The user of this walker stands inside it and leans both forearms on the part described here. They step in from the rear, through at least 350 mm.

The datum is the walker's vertical axis and the part's underside. Three posts end in forks below it, on a radius of 250 mm at 0 (front), 120 and 240 degrees. Each fork has a tenon 28 mm long radially, 12 wide and 2.5 high, and M5 screws 20 mm to each side.

On top lie two arm pads, between radii of 219 and 269 mm, from 66 to 112 degrees on each side. A laptop tray takes M4 screws and nuts, 100 mm to each side, at 204 and 238 mm forward. A stop button with a 16 mm body and a 25 mm head sits 189 mm right and 154 mm forward; it accepts at most 6 mm of panel.

A stumble puts 1,000 N on one pad. Bare hands hold the edges. Five a year.

All seats and screws lie between radii of 216 and 272 mm, so a flat open ring covers pads, forks, tray and button. It is laser-cut from 12.7 mm 6061-T6, then drilled and milled. A bent tube would need a welded pad for each of these.

Take 1,000 N at the right pad's front end, of which the near rear post carries 716 N. The weakest section, at the stop button, sees 716 × 0.234 − 1,000 × 0.064 = 104 N m on about 860 mm³, or 120 MPa in bending, if the posts' ends give no help. The twist there is about as large; with it I estimate 200 MPa, still below the yield of 6061-T6.

The horns end in parallel edges 400 mm apart, blended with an 80 mm radius on the inside, where hips pass. All outline edges are rounded by 2 mm for the hands.

Mortises 3 mm deep take the forks' tenons, and the M5 threads have the plate's thickness to bite in. Under the stop button a 26 mm seat thins the plate to 5.5 mm, within the button's limit.

The model, in CadQuery:

```python
"""Rest."""

import math

import cadquery as cq

STATIONS = (0, 120, 240)
CLEAR = {2.5: 2.9, 3: 3.4, 4: 4.5, 5: 5.5, 6: 6.6}
REST_T = 12.7
REST_R = 250
FORK_BOLT_X = 20
TENON_L = 28
TENON_W = 12
MORTISE_DEPTH = 3
REST_RO, REST_RI, REST_CORNER, REST_BLEND, REST_ROUND = 272, 216, 12, 80, 2
REST_GAP = 400  # the way in, wide enough for large hips
STOP_AT, STOP_D, STOP_PLAY, STOP_SEAT_D, STOP_PANEL = (-189, -154), 16, 0.3, 26, 5.5  # seated, as the button takes a panel of 6 at most
LAPTOP_Y = -208
TRAY_SCREWS = [(x, y) for x in (-100, 100) for y in (-30, 4)]


def rest_blank():
    """Its horns end in two parallel edges, just inside the rear forks."""
    x = REST_GAP / 2
    y_outer = math.sqrt(REST_RO**2 - x**2)
    y_inner = math.sqrt(REST_RI**2 - x**2)
    return (
        cq.Workplane("XY")
        .moveTo(-x, y_outer)
        .threePointArc((0, -REST_RO), (x, y_outer))
        .lineTo(x, y_inner)
        .threePointArc((0, -REST_RI), (-x, y_inner))
        .close()
        .extrude(REST_T)
        .edges("|Z").edges("<Y").fillet(REST_BLEND)
        .edges("|Z").edges(">Y").fillet(REST_CORNER)
    )


def on_stations(points):
    return [
        (x * math.cos(a) - y * math.sin(a), x * math.sin(a) + y * math.cos(a))
        for a in map(math.radians, STATIONS)
        for x, y in points
    ]


FORK_SCREWS = [(-FORK_BOLT_X, 0), (FORK_BOLT_X, 0)]
REST_SCREWS = on_stations([(x, y - REST_R) for x, y in FORK_SCREWS])

mortises = (
    cq.Workplane("XY")
    .polarArray(REST_R, -90, 360, len(STATIONS))
    .slot2D(TENON_L, TENON_W)
    .extrude(MORTISE_DEPTH)
)

rest = rest_blank().edges("not |Z").fillet(REST_ROUND).cut(mortises)
rest = (
    rest.faces(">Z").workplane(origin=(0, 0, REST_T))
    .pushPoints([STOP_AT])
    .cboreHole(STOP_D + STOP_PLAY, STOP_SEAT_D, REST_T - STOP_PANEL)
)
for places, d in ((REST_SCREWS, 5), ([(x, y + LAPTOP_Y) for x, y in TRAY_SCREWS], CLEAR[4])):
    rest = rest.faces(">Z").workplane(origin=(0, 0, REST_T)).pushPoints(places).hole(d)

result = rest
```
